A toy drone lands on two plastic rails, and this piece goes under each rail end to grip the ground and soften the touch. Heights are from the floor.
- Rail: 6 mm wide, its underside at 4.8 mm.
- Tab under the rail: 3 x 7 mm, its long side along the rail, centred 1.5 mm from the rail's inner edge. At 3.1 mm it steps out by 0.8 mm all round to a barb, then tapers to its tip at 1.6 mm.
- Load: 10 N if one corner lands first; sideways scuffing on paving.
- It must push on by hand, stay on, and be replaceable. The same piece should serve both rails.
- Outdoors; 200,000 a year.

Grip, softness and a push-on fit all ask for a rubbery material. TPE gives them and runs in an ordinary injection mould.

The foot is a block 11.5 x 14 mm and 4.7 mm high, with cut corners and a rounded lower edge. It is wider than the rail, so it stands steadily. The rail bears on at least 40 mm² of it: 10 N makes 0.25 MPa at most.

The tab's barb holds it. A slot of 2.9 x 7.1 mm in the top is slightly tight on the tab's thickness. Below it a hollow, 5 x 9 mm, leaves the barb room. Between them is a ledge 1.5 mm thick, caught between rail and barb. To go on, the slot's edge stretches by about a third, which TPE allows.

The hollow runs out through the sole, so the mould needs no slide. The slot lies 0.5 mm off the block's middle; turned half round, the foot fits the other rail.

The part in FreeCAD (millimetres):

```python
"""Foot. Its slot snaps over the barbs of the tab under the rail."""

import math
import FreeCAD as App
import Part
from FreeCAD import Vector

PRESS = 0.095
MOULD_PLAY = 0.2
RAIL_X = (52.5, 58.5)
FOOT_X = 54.5
FOOT_SIZE = (11.5, 14)
FOOT_CHAMFER = 2.4
FOOT_TOP = 4.7
FOOT_TAB, FOOT_BARB, FOOT_CATCH_Z = (3, 7, 3.2), 0.8, 3.1  # barbed all round


def outline(size, z, chamfer=0.0):
    """Corners of a centred rectangle at height z, with its corners cut off if chamfer is given."""
    x, y, c = size[0] / 2, size[1] / 2, chamfer
    if c:
        corners = [(x, c - y), (x, y - c), (x - c, y), (c - x, y),
                   (-x, y - c), (-x, c - y), (c - x, -y), (x - c, -y)]
    else:
        corners = [(x, -y), (x, y), (-x, y), (-x, -y)]
    return [Vector(px, py, z) for px, py in corners]


def draw(size, top, draft, chamfer=0.0):
    """Solid from an outline at height top down to z = 0: it narrows on its way down, or widens if draft is negative."""
    inset = top * math.tan(math.radians(draft))
    upper = outline(size, top, chamfer)
    lower = outline([s - 2 * inset for s in size], 0,
                    chamfer - inset * (2 - math.sqrt(2)) if chamfer else 0.0)
    loops = [upper, lower[::-1]]
    for i in range(len(upper)):
        j = (i + 1) % len(upper)
        loops.append([lower[i], lower[j], upper[j], upper[i]])
    faces = [Part.Face(Part.makePolygon(loop + loop[:1])) for loop in loops]
    return Part.Solid(Part.Shell(faces))


slot_at, ledge = Vector(RAIL_X[0] + FOOT_TAB[0] / 2 - FOOT_X, 0, 0), FOOT_CATCH_Z + 0.1

foot = draw(FOOT_SIZE, FOOT_TOP, 3, FOOT_CHAMFER)
foot = foot.makeFillet(0.8, [e for e in foot.Edges if e.CenterOfMass.z < 0.01])

length, width = FOOT_TAB[0] - PRESS, FOOT_TAB[1] + MOULD_PLAY / 2
slot = Part.makeBox(length, width, FOOT_TOP, slot_at + Vector(-length / 2, -width / 2, ledge))
foot = foot.cut(slot)

catch = draw([size + 2 * (FOOT_BARB + MOULD_PLAY) for size in FOOT_TAB[:2]], ledge, -3)
foot = foot.cut(catch.translated(slot_at))

result = foot.removeSplitter()
Part.show(result)
```
